The two ends of a wrist cord finish in a small flat shell. This part goes inside it and fixes them, pushed in by hand and without glue.

Datum: the shell's front end, where both cords, each 2.8 mm thick, enter side by side. They end 17 mm in, with their tips melted into knobs. The cavity starts 1.2 mm in. It is 7.7 mm wide there and widens to 11.8 mm at 17 mm, each side flaring by 7.3 degrees, then runs nearly parallel to its open back end at 21 mm. Its height is 3.1 mm at the front and 3.5 mm at the back. Both side walls, 1.1 mm thick, have notches 2.2 mm wide, centred 4, 8, 12 and 16 mm along the edge.

The pull comes from the front. The part must not back out when the cord goes slack, and it should show in the notches as a colour accent. Water, sun, 30,000 a year.

The cavity narrows toward the pull, so I use it as a wedge. The clip is a fork, 3 mm thick, whose outer edges follow the flare with 0.1 mm of play. It goes in from the back, with one arm on each side of the cords. Three teeth on each arm bite about 1.1 mm into the cord beside them. Their steep faces look backward, against the melted knobs, so a pull on the cords draws the fork forward, and the flare presses its arms together. The play doesn't prevent this, as the bitten cords spread the arms against the cavity's sides. An arm is about 2.3 mm thick at its teeth, so I = 3 × 2.3³ / 12 = 3.0 mm⁴, and acetal has E = 2700 N/mm². With the cord's push centred 6 mm from the root of a 15.4 mm arm, the tip moves out by 0.1 mm at 6 × 2700 × 3.0 × 0.1 / (6² × (3 × 15.4 - 6)) = 3.4 N, or just over 1 N at each tooth, and teeth this deep in a cord meet more than that. The wedge tightens only a little, though: the tips land on the cavity's front after 0.4 mm, which presses each arm in by 0.4 × sin 7.3° = 0.05 mm. It is the teeth and the knobs that hold the cords, while the cavity's sides keep the arms from opening.

A slack cord doesn't wedge anything, so two barbs, 0.6 mm high, snap into the first pair of notches and keep the clip in.

Acetal suits it: the arms must flex to pass the barbs through, and it takes up little water. It must be a UV-stabilised grade, as plain acetal chalks and turns brittle in the sun. It is moulded in red, so it shows in the notches. The profile is the same through its thickness, so two plain mould halves make it, gated at the back.

The model, in CadQuery:

```python
"""Cord clip. A fork that bites the cords behind their melted ends. A pull draws it forward in the shell; two barbs keep it there"""

from math import atan, cos, sin
import cadquery as cq

CORD_D = 2.8
TAB_L, TAB_NARROW, TAB_WIDE = 21, 9.6, 15
TAB_PITCH = 4
TAB_NOTCH = 2.2
TAB_WALL = 1.1
TAB_GRIP = 17
CLIP_T, CLIP_PLAY, CLIP_BARB, CLIP_TEETH = 3, 0.1, 0.6, (8.5, 11, 13.5)
TAB_FLARE = atan((TAB_WIDE - TAB_NARROW) / 2 / TAB_L)


def tab_edge(along, inward):
    """A corner of the clip, measured along the shell's flared outer edge and in from it."""
    return (along * cos(TAB_FLARE) + inward * sin(TAB_FLARE),
            TAB_NARROW / 2 + along * sin(TAB_FLARE) - inward * cos(TAB_FLARE))


def both_edges(corners):
    return corners + [(x, -y) for x, y in reversed(corners)]


side, tip, catch = TAB_WALL + CLIP_PLAY, TAB_WALL + 0.4, TAB_PITCH + TAB_NOTCH / 2 - CLIP_PLAY
outside = [tab_edge(tip, side), tab_edge(catch - 1.8, side), tab_edge(catch - 0.3, side - CLIP_BARB), tab_edge(catch, side - CLIP_BARB),
           tab_edge(catch, side), tab_edge(TAB_GRIP, side), tab_edge(TAB_L, side + 0.4)]
teeth = [corner for x in CLIP_TEETH for corner in ((x - 1.5, CORD_D), (x, CORD_D / 2), (x + 0.1, CORD_D))]

mouth = (
    cq.Workplane("XY").workplane(offset=-CLIP_T / 2)
    .polyline(both_edges([(0, CORD_D), *teeth, (TAB_GRIP, CORD_D + 0.6)])).close()
    .extrude(CLIP_T)
    .edges("|Z").filter(lambda e: abs(e.Center().y) < 0.75 * CORD_D).fillet(0.2)
    .edges("|Z and >X").fillet(1)
)
clip = (
    cq.Workplane("XY").workplane(offset=-CLIP_T / 2)
    .polyline(both_edges(outside)).close()
    .extrude(CLIP_T)
    .edges("|Z and >X").fillet(1)
    .cut(mouth)
)

result = clip
```
